To mount a sputter gun, the user pulls its flange, a hexagon 41 mm across flats, against the chamber side of a baseplate from the air side, with hand tools. The plate is 5 to 20 mm thick with a 26 mm hole; counted from its chamber face, the gun's 25.4 mm hollow bolt, of 304 stainless steel, is threaded 1-14 UNS from 2.5 mm on, and a cap on the same bolt begins at 35.5 mm. Air pushes the flange off the plate with about 100 N, its 33 × 3 mm O-ring, squeezed by 0.7 mm, pushes the same way, a hand's 100 N on the gun's head, 199 mm from the plate, tries to lever it off about its edge, and 200 pieces a year are wanted.

Levering decides the pull: 100 × 199 / 20.5 = 970 N about the flange's edge, to which air adds 100 N and the O-ring, at roughly 3 N per mm of its 113 mm, some 340 N: about 1,410 N in all. Over a 9 mm thread, five turns, that is 1,410 / (π × 25.4 × 9 / 2) = 4 MPa in shear, so strength does not set the length. On a 20 mm plate the nut has 15.5 mm of room before the cap, and 9 mm leaves 6.5 mm of it free.

It is turned from 304 hexagon bar, which brings the spanner flats with it. They measure 41 mm, as on the flange, so two spanners of one size do the job. The hexagon is 5.5 mm high and its corners are turned down to 46 mm. Nut and bolt are both 304, and such threads can gall when tightened dry, so the nut's thread needs a smear of anti-seize paste before it goes on; it sits on the air side, clear of the vacuum.

Towards the plate, the first 3.5 mm is a round collar 40 mm across. It bears on the plate as an unbroken ring round the 26 mm hole, about 676 mm², and keeps the hexagon's corners and the spanner off the plate. Its rim is broken by 0.4 mm.

CAD program (build123d, mm):

```python
"""Nut."""

from build123d import *

EDGE = 0.4
BOLT_D = 25.4
HEX = 41
HEX_CORNERS = 46
NUT_T = 9
NUT_ROUND = 40
NUT_ROUND_T = 3.5
UP = (Align.CENTER, Align.CENTER, Align.MIN)


def disc(d, z0, z1, mode=Mode.ADD):
    with Locations((0, 0, min(z0, z1))):
        Cylinder(d / 2, abs(z1 - z0), align=UP, mode=mode)


def bore(d, z0, z1):
    disc(d, z0, z1, Mode.SUBTRACT)


def bevel(part, size, *rims):
    """Chamfers the circular edges given as (diameter, z)."""
    circles = part.edges().filter_by(GeomType.CIRCLE)
    chamfer([e for e in circles for d, z in rims if abs(e.radius - d / 2) + (e.arc_center - Vector(0, 0, z)).length < 1e-4], size)


def make_hexagon(z0, z1):
    with BuildPart() as p:
        disc(HEX_CORNERS, z0, z1)
        bevel(p, 1, (HEX_CORNERS, z0), (HEX_CORNERS, z1))
        with BuildSketch(Plane.XY.offset(z0)):
            RegularPolygon(HEX / 2, 6, major_radius=False)
        extrude(amount=z1 - z0, mode=Mode.INTERSECT)
    return p.part


with BuildPart() as p:
    add(make_hexagon(NUT_ROUND_T, NUT_T))
    disc(NUT_ROUND, 0, NUT_ROUND_T)
    bore(BOLT_D, 0, NUT_T)
    bevel(p, EDGE, (NUT_ROUND, 0))

result = p.part
```
